Silicone leaves our pressure tank through this fitting, at up to 8 bar. Call the underside of the tank's floor zero, up positive.

The floor is 18 thick. It has an M30 x 1.5 thread from 2.5 upward and below it a recess, 31.25 wide, for a 28 x 2 mm O-ring. From above, each new cartridge plugs in by hand: a plug of 21.9 mm, its end at 2 and its own O-ring centred at 7.25. The basket stands on the floor, so nothing may stick up past 18. The plug's bore is 11 mm.

Below, a hose connects by a 24 degree cone, size 15 L, with an M22 x 1.5 swivel nut. A base plate lies directly under the floor, 12 thick, with a 46 mm opening; the nut must be reachable under it. The fitting goes in before the tank is set on the plate.

400 a year, and it has to stay clean inside for years.

Both ends are threaded and all bores are on one axis, so it is turned from 36 mm hexagon bar in two chuckings. 303 stainless cuts well and doesn't rust inside.

Above zero, the M30 thread ends at 17, 1 mm below the floor's top. Its 28 mm neck carries the O-ring. Inside is a smooth 22 mm socket, 0.05 mm clear of the plug all round. Its mouth opens to 24.5 mm over 3 mm, so the plug's O-ring slides in without being cut. The socket's floor is at 1, so the plug never bottoms.

The hexagon is 13 mm thick. It seats on the floor, measures 41.6 mm across corners and clears the 46 mm opening. It also brings the hose thread out just under the 12 mm plate, where a spanner reaches the nut.

The lower end has M22 x 1.5 outside, and inside the cone from 17.3 to 15 mm. Just above the cone the bore narrows to 11 mm, the same as the plug's, and stays so up to the socket.

The part in FreeCAD (millimetres):

```python
"""Outlet."""

import math

import FreeCAD as App
import Part
from FreeCAD import Vector

TANK_FLOOR = 18
OUTLET_RING = (28, 2)
BASKET_FLOOR = (156, 5)
CARTRIDGE_Z = TANK_FLOOR + BASKET_FLOOR[1]
NOZZLE_BORE = 11
OUTLET_M = 30
OUTLET_BORE = 22
OUTLET_L = 26
HOSE_M = 22
HOSE_CONE = (17.3, 15, 5.4)


def hexagon(flats, start, way, length):
    r = flats / 2 / math.cos(math.radians(30))
    corners = [start + Vector(r * math.cos(math.radians(a)), r * math.sin(math.radians(a)), 0)
               for a in range(0, 360, 60)]
    return Part.Face(Part.makePolygon([*corners, corners[0]])).extrude(way * length)


def turned(points):
    """Revolves the profile of (diameter, z) points about Z."""
    profile = [Vector(d / 2, 0, z) for d, z in points]
    face = Part.Face(Part.makePolygon([*profile, profile[0]]))
    return face.revolve(Vector(0, 0, 0), Vector(0, 0, 1), 360)


NOZZLE_Z = (2, TANK_FLOOR, CARTRIDGE_Z)
OUTLET_HEX, OUTLET_FLOOR = (36, 13), NOZZLE_Z[0] - 1

m, l, top, (flats, h), (mouth, throat, deep) = OUTLET_M, OUTLET_L, TANK_FLOOR - 1, OUTLET_HEX, HOSE_CONE
part = turned([(0, top), (m - 2, top), (m, top - 1), (m, 2.5), (OUTLET_RING[0], 2.5), (OUTLET_RING[0], 0), (0, 0)])
part = part.fuse(hexagon(flats, Vector(0, 0, 0), Vector(0, 0, -1), h))
part = part.fuse(turned([(0, -h), (HOSE_M - 2.2, -h), (HOSE_M - 2.2, -h - 2.5), (HOSE_M, -h - 2.5), (HOSE_M, 1 - l),
                         (HOSE_M - 2, -l), (0, -l)]))
part = part.cut(turned([(0, top), (OUTLET_BORE + 2.5, top), (OUTLET_BORE, top - 3), (OUTLET_BORE, OUTLET_FLOOR),
                        (NOZZLE_BORE, OUTLET_FLOOR), (NOZZLE_BORE, 7 - l), (throat, 7 - l), (throat, deep - l),
                        (mouth, -l), (0, -l)]))

result = part.removeSplitter()
Part.show(result)
```
